- One layer of a six-pole servo motor's stator core, 63 long in all; 180 layers make a core, 540,000 a year.
- Datum: shaft axis.
- Rotor: 80.5 across, turning at up to 6,000 rpm, so the field alternates at 300 Hz. Its poles are 55° wide and give about 0.64 T in the gap.
- Winding: nine coils, each spanning 60°, with one coil side in a slot. A side has 52 wires of 1.12, plus 0.25 insulation, and is drawn in from the bore.
- Housing: bore 130 JS7, shrunk on hot. It must grip up to 94 °C, where it has grown 0.11 more than the core. A straight groove, 4.3 wide and reaching radius 67, clocks the core.
- Peak torque 27 Nm.

Half a million alike pieces call for a progressive die. M270-35A at 0.35 mm keeps the losses down at 300 Hz, and its bonding varnish joins the stack without rivets or welds.

Nine coils need 18 slots. The teeth are 7.2 mm wide with parallel sides and carry 0.64 x 14.3 / 7.2 = 1.3 T. Behind the slots 8.6 mm of iron carries half a pole, about 1.5 T. A slot of some 120 mm² takes 51 mm² of copper and its insulation. The 2.6 mm mouth lets the wires in two abreast.

The 82 mm bore leaves 0.75 mm to the rotor. The outside is 130.2 ±0.06 mm, so at least 0.12 mm of interference is there cold and a little remains hot. A nose 4 mm wide, reaching radius 66.5, runs in the housing's groove with 0.15 mm on each side.

The part in CadQuery (millimetres):

```python
"""Stator sheet."""

from math import cos, radians, sin, tan
import cadquery as cq

SHEET = 0.35
STATOR_D, STATOR_BORE = 130, 82
SHRINK = 0.2
STATOR_NOSE = (4, 1.5)
SLOTS, TOOTH_W, SLOT_MOUTH, SLOT_NECK, SLOT_FROM, SLOT_TO = 18, 7.2, 2.6, 42, 43, 56.5


def polar(radius, angle):
    return radius * cos(radians(angle)), radius * sin(radians(angle))


def lean(height, angle):
    return height * tan(radians(angle))


def slot_half(radius, tooth=TOOTH_W, count=SLOTS):
    """Half a slot's width at that distance from the axis, between parallel teeth."""
    return lean(radius, 180 / count) - tooth / 2 / cos(radians(180 / count))


SLOT_FLARE = 180 / SLOTS
SLOT_CENTRE = (SLOT_TO + TOOTH_W / 2) / (1 + sin(radians(SLOT_FLARE)))
SLOT_R = SLOT_TO - SLOT_CENTRE
SLOT_OPENING = [(STATOR_BORE / 2 - 1, SLOT_MOUTH / 2), (SLOT_NECK, SLOT_MOUTH / 2), (SLOT_FROM, slot_half(SLOT_FROM))]

# The round-bottomed slot with its opening to the bore
x, y = polar(SLOT_R, 90 + SLOT_FLARE)
slot = (
    cq.Workplane("XY")
    .polyline([(px, -py) for px, py in SLOT_OPENING] + [(SLOT_CENTRE + x, -y)])
    .threePointArc((SLOT_TO, 0), (SLOT_CENTRE + x, y))
    .lineTo(*SLOT_OPENING[2])
    .lineTo(*SLOT_OPENING[1])
    .lineTo(*SLOT_OPENING[0])
    .close()
    .extrude(SHEET)
)
slots = cq.Workplane("XY").polarArray(0, 0, 360, SLOTS).eachpoint(lambda loc: slot.val().moved(loc))

nose = (
    cq.Workplane("XY", origin=(STATOR_D / 2, 0, 0))
    .box(2 * STATOR_NOSE[1], STATOR_NOSE[0], SHEET, centered=(True, True, False))
    .edges("|Z")
    .fillet(0.5)
)

sheet = (
    cq.Workplane("XY")
    .circle((STATOR_D + SHRINK) / 2)
    .circle(STATOR_BORE / 2)
    .extrude(SHEET)
    .union(nose)
    .cut(slots)
)

result = sheet
```
